Output shaft of a servo, with its gear. Heights are from the top face of the lower bearing.
- Bearings 6 × 10 × 2.5 mm: the lower ends at 0, the upper begins at 12.3. Both are fitted in the case first.
- Driver: 13 teeth, module 0.5, 20°, shift +0.25, axis 11.25 mm away, from 4.3 to 9.4. Ratio 32:13.
- The driver's wheel, from 9.4 to 11.9, comes within 3.56 mm of our axis. Another wheel of the train, from 0.5 to 1.7, comes within 3.57 mm.
- Horn: 25-tooth spline, 5.9 mm over teeth, 5.3 mm at roots, M3 centre screw. Its socket covers 18.4 to 21.9, where it rests on our tip.
- Sensor key from below: 3.9 mm round up to −0.6, then a tongue 3.2 × 1.56 mm up to 1.9. No lost motion is allowed.
- A 2 mm stop pin, 5.7 mm off the axis and in line with the length of the key's tongue, must stand 3 mm above the gear.

Stall 1.08 N·m, bending 0.29 N·m. 100,000 a year.

Gear and shaft are one piece, so no joint has to carry 1.08 N·m. Brass C360 suits the many cuts: turning, hobbing, slotting, tapping and shaping the spline.

The gear has 32 teeth and runs from 4.1 to 8.7 mm, 0.7 mm under the driver's wheel, with 4.4 mm in mesh. Stall brings about 200 MPa to the tooth roots, so it is an overload and not a duty.

Journals of 5.99 mm slip into both bearings, so no press force passes through the balls. The shaft between them is 6.6 mm, which clears both wheels by at least 0.26 mm and leaves 0.25 mm end play.

The spline starts above a 5.1 mm neck, where its tool stops. With the 2.5 mm tapping hole inside, the neck sees 1,080 / 24.5 = 44 MPa in shear and 290 / 12.3 = 24 MPa in bending.

The foot is bored 4.2 mm for the key, with a slot 1.5 mm wide that grips its tongue. The stop pin presses 3 mm into the gear.

The part in CadQuery (millimetres):

```python
"""Output gear, at mid-travel. z = 0 is the servo's underside, 23.1 mm below the brief's datum; +x points to the driver's axis."""

import math
import cadquery as cq

M3, M3_CORE = 3, 2.5
LEAD_IN = 0.3
BOARD_T = 1
BOARD_Z = 3
BOARD_TOP = BOARD_Z + BOARD_T
MOTOR_L = 17
MOTOR_GAP = 0.7  # air between the motor and the board
MOTOR_Z = BOARD_TOP + MOTOR_GAP
DECK_T = 1.4
DECK_UNDER = MOTOR_Z + MOTOR_L
DECK_TOP = DECK_UNDER + DECK_T
PRESSURE_ANGLE = 20
STAGES = ((0.3, 10, 50, 0.4, -0.4, 0.06), (0.3, 11, 52, 0.35, -0.35, 0.06), (0.4, 10, 37, 0.4, -0.27, 0.04), (0.5, 13, 32, 0.25, -0.25, 0.04))
BORE_CHAMFER = 0.15
END_PLAY = 0.25  # of the output gear between its bearings
WHEEL_GAP = 0.7  # between wheels that overlap; end play and rock take up to 0.5
FIRST_T = 1.2
SECOND_T = 1.2
THIRD_T = 2.5
THIRD_L = 7.6
OUTPUT_T = 4.6
FIRST_Z = DECK_TOP + 0.5
SECOND_Z = FIRST_Z + FIRST_T + WHEEL_GAP
THIRD_Z = SECOND_Z + SECOND_T + WHEEL_GAP
GEARS_TOP = THIRD_Z + THIRD_L
OUTPUT_TOP = GEARS_TOP - THIRD_T - WHEEL_GAP
OUTPUT_Z = OUTPUT_TOP - OUTPUT_T
SHAFT_D = 6
BEARING_W = 2.5
JOURNAL_D = SHAFT_D - 0.01  # g6: the output gear slips into both bearings
SHAFT_SHOULDER_D = 6.6
LOWER_BEARING_Z, UPPER_BEARING_Z = DECK_TOP - BEARING_W, 35.4
UPPER_SHOULDER = UPPER_BEARING_Z - END_PLAY
SHAFT_FOOT = LOWER_BEARING_Z - 0.1
STOP_R = 5.7
STOP_HOLE_D = 1.99
STOP_HOLE_L = 3
KEY_ROOM_D = 4.2
KEY_Z = 19.9
KEY_L = 2.6
KEY_FLOAT = 0.3
KEY_TONGUE = (3.5, 1.5, 2.5)  # long, wide, high
KEY_TOP = KEY_Z + KEY_L
KEY_SLOT_Z = KEY_TOP + KEY_FLOAT
SPLINE_TEETH = 25
SPLINE_D = 5.9
SPLINE_ROOT_D = 5.3
SPLINE_FROM, SPLINE_TIP = 39.2, 45
SPLINE_NECK_D, SPLINE_NECK_L = 5.1, 1  # the spline's shaping tool stops here
SHAFT_THREAD_L, TAP_ROOM = 5.7, 1.5


def turned(points):
    """A round piece, from its half section (r, z) revolved about z."""
    return cq.Workplane("XZ").polyline(points).close().revolve(360, (0, 0), (0, 1))


def toothed(module, teeth, shift, backlash):
    """Outline of an involute spur gear with a tooth on +x."""
    pressure = math.radians(PRESSURE_ANGLE)
    pitch = module * teeth / 2
    base, tip, root = pitch * math.cos(pressure), module * (teeth / 2 + 1 + shift), pitch - module * (1.25 - shift)
    thickness = module * (math.pi / 2 + 2 * shift * math.tan(pressure)) - backlash

    def half_tooth(r):
        roll = math.acos(min(base / r, 1))
        return thickness / (2 * pitch) + math.tan(pressure) - pressure - math.tan(roll) + roll

    def at(r, turn):
        return r * math.cos(turn), r * math.sin(turn)

    start = max(base, root + 0.25 * module)  # where the flank leaves the root fillet
    radii = [start + (tip - start) * f for f in (0, 0.15, 0.4, 0.7, 1)]
    flank, spread, step = half_tooth(start), 0.22 * module / root, 2 * math.pi / teeth
    fillet_r, fillet_turn = root + 0.35 * (start - root), flank + 0.3 * spread
    outline = cq.Workplane("XY").moveTo(*at(root, -flank - spread))
    for middle in (k * step for k in range(teeth)):
        outline = (
            outline.threePointArc(at(fillet_r, middle - fillet_turn), at(start, middle - flank))
            .spline([at(r, middle - half_tooth(r)) for r in radii[1:]], includeCurrent=True)
            .threePointArc(at(tip, middle), at(tip, middle + half_tooth(tip)))
            .spline([at(r, middle + half_tooth(r)) for r in radii[-2::-1]], includeCurrent=True)
            .threePointArc(at(fillet_r, middle + fillet_turn), at(root, middle + flank + spread))
            .threePointArc(at(root, middle + step / 2), at(root, middle + step - flank - spread))
        )
    return outline.close()


def wheel_of(stage):
    module, _, teeth, _, shift, backlash = STAGES[stage]
    return module, teeth, shift, backlash


def serration():
    """The corners of the 25T spline's outline, with a tooth on +x."""
    tip, root = SPLINE_D / 2, SPLINE_ROOT_D / 2
    corners = [(r, 2 * math.pi * (k + f) / SPLINE_TEETH) for k in range(SPLINE_TEETH) for r, f in ((tip, -0.1), (tip, 0.1), (root, 0.4), (root, 0.6))]
    return [(r * math.cos(turn), r * math.sin(turn)) for r, turn in corners]


def blind_seat(d, mouth, floor, lead_in=LEAD_IN):
    """A blind round seat on the z axis, with a lead-in at its mouth."""
    inward = math.copysign(lead_in, floor - mouth)
    return turned([(0, mouth), (d / 2 + lead_in, mouth), (d / 2, mouth + inward), (d / 2, floor), (0, floor)])


journal, shoulder, neck = JOURNAL_D / 2, SHAFT_SHOULDER_D / 2, SPLINE_NECK_D / 2
gear = toothed(*wheel_of(3)).extrude(OUTPUT_T).translate((0, 0, OUTPUT_Z))
gear = gear.union(turned([(0, SHAFT_FOOT), (journal - LEAD_IN, SHAFT_FOOT), (journal, SHAFT_FOOT + LEAD_IN), (journal, DECK_TOP), (shoulder, DECK_TOP),
                          (shoulder, UPPER_SHOULDER), (journal, UPPER_SHOULDER), (journal, UPPER_SHOULDER + BEARING_W), (neck, SPLINE_FROM - SPLINE_NECK_L),
                          (neck, SPLINE_FROM), (0, SPLINE_FROM)]))
spline = cq.Workplane("XY", origin=(0, 0, SPLINE_FROM)).polyline(serration()).close().extrude(SPLINE_TIP - SPLINE_FROM)
gear = gear.union(spline)
gear = gear.cut(turned([(SPLINE_D / 2 - 0.4, SPLINE_TIP + 0.1), (SPLINE_D / 2 + 0.1, SPLINE_TIP - 0.4), (SPLINE_D, SPLINE_TIP + 0.1)]))
thread_end = SPLINE_TIP - SHAFT_THREAD_L  # tapped M3
gear = gear.cut(turned([(0, SPLINE_TIP), (M3 / 2, SPLINE_TIP), (M3 / 2, thread_end), (M3_CORE / 2, thread_end), (M3_CORE / 2, thread_end - TAP_ROOM),
                        (0, thread_end - TAP_ROOM - 0.3 * M3_CORE)]))
# Foot: the room for the potentiometer's key, and the slot for its tongue
gear = gear.cut(blind_seat(KEY_ROOM_D, SHAFT_FOOT, KEY_SLOT_Z, BORE_CHAMFER))
gear = gear.cut(cq.Workplane("XY", origin=(0, 0, KEY_SLOT_Z)).slot2D(*KEY_TONGUE[:2]).extrude(KEY_TONGUE[2]))
gear = gear.cut(cq.Workplane("XY", origin=(-STOP_R, 0, OUTPUT_TOP)).circle(STOP_HOLE_D / 2).extrude(-STOP_HOLE_L))

result = gear
```
